- Supports the free end of a track motor's shaft, beyond its chain wheel, so that the gearhead doesn't carry the chain's pull alone.
- Datum: the motor's axis and the inner face of the robot's side plate, which this part lies against.
- The chain wheel ends 6 mm from that face; the shaft ends 0.5 mm from it.
- Bearing on the shaft: 10 × 19 × 5 mm.
- Three M4 screws go into the plate: 17 mm behind the axis, 26 above and below; and 32 mm ahead, level with it. Spacers 8 mm across press on this part from inside.
- To tension the chain, motor and part move together, 2.5 mm back and 0.5 forward.
- Of the chain's 776 N peak pull, forward, 520 N arrive here.
- Dry inside the hull; 240 a year.

Only 6 mm lie between chain wheel and side plate, so the cheek is a flat plate 5.5 mm thick, with 0.5 mm to spare beside the wheel. It is milled from aluminium: the bearing seat needs an H7 bore, and 520 / (19 × 5) = 5.5 MPa on it is little.

The seat is 5 mm deep and opens toward the motor. Behind it a 0.5 mm lip with a 16.5 mm hole stops the outer ring, and the side plate backs the lip. The bearing centres the cheek on the shaft, so it needs no dowels.

The three screw holes are slots of 7.5 × 4.5 mm, which give the 3 mm of travel for the chain. Tightening the screws clamps cheek and spacers against the plate. The outline tapers toward the single front screw, since nothing is held in those corners.

The part in CadQuery (millimetres):

```python
"""Motor cheek.

x points forward from the motor's axis, and z outward along it. z counts from the robot's middle, so the side plate's inner face lies at z = 134.
"""

import cadquery as cq

HALF = 134
MOTOR_CHEEK_X = 128.5
MOTOR_BEARING = (19, 5)
LEAD_IN = 0.4  # chamfer on milled seats and pilots
CLEAR = {2: 2.4, 2.5: 2.9, 3: 3.4, 4: 4.5, 5: 5.5, 6: 6.6}
MOTOR_POSTS = [(-17, 26), (-17, -26), (32, 0)]


def slotted_plate(x, thick):
    """The cheek's outline, with the slots that tension the chain."""
    return (
        cq.Workplane("XY", origin=(0, 0, x))
        .polyline([(-22, -31), (5, -31), (40, -5), (40, 5), (5, 31), (-22, 31)])
        .close()
        .extrude(thick)
        .edges("|Z")
        .fillet(4)
        .pushPoints([(u + 1, v) for u, v in MOTOR_POSTS])
        .slot2D(CLEAR[4] + 3, CLEAR[4])
        .cutBlind(thick)
    )


d, width = MOTOR_BEARING
# its bearing centres it on the motor's shaft, and takes two thirds of the chain's pull (520 of 776 N at peak)
cheek = (
    slotted_plate(MOTOR_CHEEK_X, HALF - MOTOR_CHEEK_X)
    .faces("<Z")
    .workplane(origin=(0, 0, MOTOR_CHEEK_X))
    .cboreHole(d - 2.5, d, width)  # H7
    .faces("<Z")
    .edges(cq.selectors.RadiusNthSelector(-1))
    .chamfer(LEAD_IN)
)

result = cheek
```
